- Carries two antennas and a light at the tail of a small drone, and must let them give way in a crash.
- Datum: ground under the craft's centre, y to the tail, z up, mm.
- It is clamped between two posts (tops at z 24) and a plate (underside at z 26.5) by M2 screws at (±9, 61.4). Behind y 61.4 the plate has a notch 10 wide.
- Video antenna: a 2.0 mast through (0, 66, 27.5), rising 48 degrees to the rear, with a 2.5 ferrule at its foot. Its 1.1 lead ends in a plug 2.4 wide.
- Receiver antenna: a 1.6 rod across the craft at y 73.8, z 25.8, with a hub 13 long in its middle.
- The light's holder hangs below by two tenons, 1.3 × 3.0 and 1.5 high, at (±5.15, 65.8).
- Yearly need: 5,000.

Antennas survive if their mount bends, so this is TPU, and its softness also does the fastening. A 2.5 mm plate fills the gap between posts and carrier. From it a block 9.2 mm wide rises through the notch.

The mast sits in a 1.8 mm hole that grips it, with the ferrule caught underneath. The plug can't pass that hole, so a slit about 1 mm wide opens the block to the rear and the lead is laid in. The hole is slanted to the mould's opening, so it is drilled afterwards in a jig.

Two ears at x ±9.5 hold the receiver's rod on either side of its hub. Their seats are 1.4 mm, open at the top through a 1 mm slit, so the rod snaps in. Sockets 0.08 mm under size hold the light's tenons.

The soft plate will creep under its screws, so they need thread lock.

CAD program (OpenSCAD, mm):

```openscad
// Antenna holder.

$fn = 96;
eps = 0.01;

PLATE_TOP = 29;
PLATE_T = 2.5;
PLATE_Z = PLATE_TOP - PLATE_T;
REAR_POST = [9, 61.4];
M2_CLEAR = 2.2;
DRAFT = 1;
LEAN = tan(DRAFT);
SHUT_OFF = 3.5;  // the lean of edges beside which a mould's halves shut on each other
SHUT_LEAN = tan(SHUT_OFF);
REAR_BRIDGE_Y = [56.5, 67.3];
REAR_BAY = 5.9;
HOLDER_T = 2.5;
HOLDER_Z = PLATE_Z - HOLDER_T;
HOLDER_EDGE = [[11.6, 58.2, 2], [12.2, 65, 3], [10.6, 69, 0.8]];
HOLDER_BLOCK = [4.6, 62, 69.5, 30.5];
HOLDER_BEVEL = [2, 1.8];
EAR_X = 9.5;
EAR_T = 2.3;
EAR_SLIT = 1;
EAR_SIDE = [[67, HOLDER_Z], [76.7, HOLDER_Z], [76.5, 28, 1.2], [72, 28, 2], [68.6, PLATE_Z], [67, PLATE_Z]];
DIPOLE_Y = 73.8;
DIPOLE_Z = 25.8;
DIPOLE_SEAT_D = 1.4;  // the ears grip the rod
MAST_AT = [0, 66, 27.5];
MAST_RISE = 48;
MAST_FOOT = -7;
MAST_SEAT_D = 1.8;
// the coaxial lead is laid in through the slit, so that its plug needn't pass the seat
MAST_SLIT = 1;
MAST_SINK_D = 2.6;
LED_LEG = 1.3;
LED_HALF = REAR_BAY - 0.1;
TENON_L = 3;
TENON_H = 1.5;
TENON_PRESS = 0.08;

MAST_DIR = [0, cos(MAST_RISE), sin(MAST_RISE)];
MAST_MOUTH = ([0, HOLDER_BLOCK[2], HOLDER_BLOCK[3] - HOLDER_BEVEL[1]] - MAST_AT) * MAST_DIR;

// The corners of a symmetric outline from those of its +x half.
function whole(half) = concat(half, [for (i = [len(half) - 1 : -1 : 0]) [-half[i][0], half[i][1], half[i][2]]]);

function xy(p) = [p[0], p[1]];
function unit(v) = v / norm(v);

// The points that round corner b between its neighbours a and c.
function corner(a, b, c) =
    len(b) < 3 ? [b] :
    let (
        p = xy(b),
        r = b[2],
        u = unit(xy(a) - p),
        v = unit(xy(c) - p),
        half = acos(u * v) / 2,
        inward = unit(u + v),
        centre = p + inward * r / sin(half),
        middle = atan2(-inward[1], -inward[0]),
        reach = (90 - half) * sign(cross(v, u)),
        steps = max(2, ceil($fn * (90 - half) / 180))
    )
    [for (i = [0 : steps])
        let (angle = middle + reach * (2 * i / steps - 1))
        centre + r * [cos(angle), sin(angle)]];

// A face through corners [x, y, radius].
module rounded(corners) {
    n = len(corners);
    polygon([for (i = [0 : n - 1])
        each corner(corners[(i + n - 1) % n], corners[i], corners[(i + 1) % n])]);
}

// A YZ profile, extruded to both sides of x = 0.
module across(width) {
    rotate([90, 0, 90])
        linear_extrude(width, center = true)
            children();
}

// An XZ profile, extruded from y0 to y1.
module lengthwise(y0, y1) {
    translate([0, y1, 0])
        rotate([90, 0, 0])
            linear_extrude(y1 - y0)
                children();
}

// A side profile whose flanks lean inwards from the bottom up.
module drafted(profile, x, wide) {
    rise = 8;
    low = wide / 2;
    high = low - rise * LEAN;
    intersection() {
        across(30) rounded(profile);
        lengthwise(55, 80)
            polygon([
                [x - low, HOLDER_Z], [x + low, HOLDER_Z],
                [x + high, HOLDER_Z + rise], [x - high, HOLDER_Z + rise]
            ]);
    }
}

// A plate on the rear posts, with a block for the mast and two ears for the receiver's antenna.
module holder_body() {
    half = HOLDER_BLOCK[0];
    y0 = HOLDER_BLOCK[1];
    y1 = HOLDER_BLOCK[2];
    top = HOLDER_BLOCK[3];
    short = HOLDER_BEVEL[0];
    low = HOLDER_BEVEL[1];
    difference() {
        union() {
            translate([0, 0, HOLDER_Z])
                linear_extrude(HOLDER_T)
                    rounded(whole(HOLDER_EDGE));
            drafted([
                [y0, HOLDER_Z],
                [y1 + (top - low - HOLDER_Z) * SHUT_LEAN, HOLDER_Z],
                [y1, top - low],
                [y1 - short, top],
                [y0 + 2, top, 2],
                [y0 + 0.1, PLATE_TOP - 1]
            ], 0, 2 * half);
            for (s = [1, -1])
                drafted(EAR_SIDE, s * EAR_X, EAR_T);
        }
        across(30)
            translate([DIPOLE_Y, DIPOLE_Z]) {
                circle(d = DIPOLE_SEAT_D);
                translate([-EAR_SLIT / 2, 0]) square([EAR_SLIT, 4]);
            }
    }
}

// Where the light's holder stands in the antenna holder.
module tenons(less = 0) {
    for (s = [1, -1])
        translate([s * (LED_HALF - LED_LEG / 2), REAR_BRIDGE_Y[1] - TENON_L / 2])
            square([LED_LEG - less, TENON_L - less], center = true);
}

// The slit through which the lead reaches the mast's seat.
module mast_slit() {
    foot = MAST_AT + MAST_FOOT * MAST_DIR;
    head = MAST_AT + (MAST_MOUTH + 1) * MAST_DIR;
    high = MAST_SLIT / 2;
    low = high + (head[2] - foot[2]) * LEAN;
    intersection() {
        across(2 * MAST_SLIT)
            polygon([[foot[1], foot[2]], [DIPOLE_Y, foot[2]], [DIPOLE_Y, head[2]], [head[1], head[2]]]);
        lengthwise(0, DIPOLE_Y + 1)
            polygon([[low, foot[2]], [high, head[2]], [-high, head[2]], [-low, foot[2]]]);
    }
}

// The mast's seat, countersunk at its mouth.
module mast_seat() {
    seat = MAST_SEAT_D / 2;
    sink = MAST_SINK_D / 2;
    translate(MAST_AT)
        rotate([MAST_RISE - 90, 0, 0])
            rotate_extrude()
                polygon([
                    [0, MAST_FOOT - 1],
                    [seat, MAST_FOOT - 1],
                    [seat, MAST_MOUTH - (sink - seat)],
                    [sink, MAST_MOUTH],
                    [sink, MAST_MOUTH + 2],
                    [0, MAST_MOUTH + 2]
                ]);
}

difference() {
    holder_body();
    for (s = [1, -1])
        translate([s * REAR_POST[0], REAR_POST[1], HOLDER_Z - 1])
            cylinder(d = M2_CLEAR, h = HOLDER_T + 2);
    translate([0, 0, HOLDER_Z - eps])
        linear_extrude(TENON_H + eps)
            tenons(TENON_PRESS);
    mast_slit();
    mast_seat();
}
```
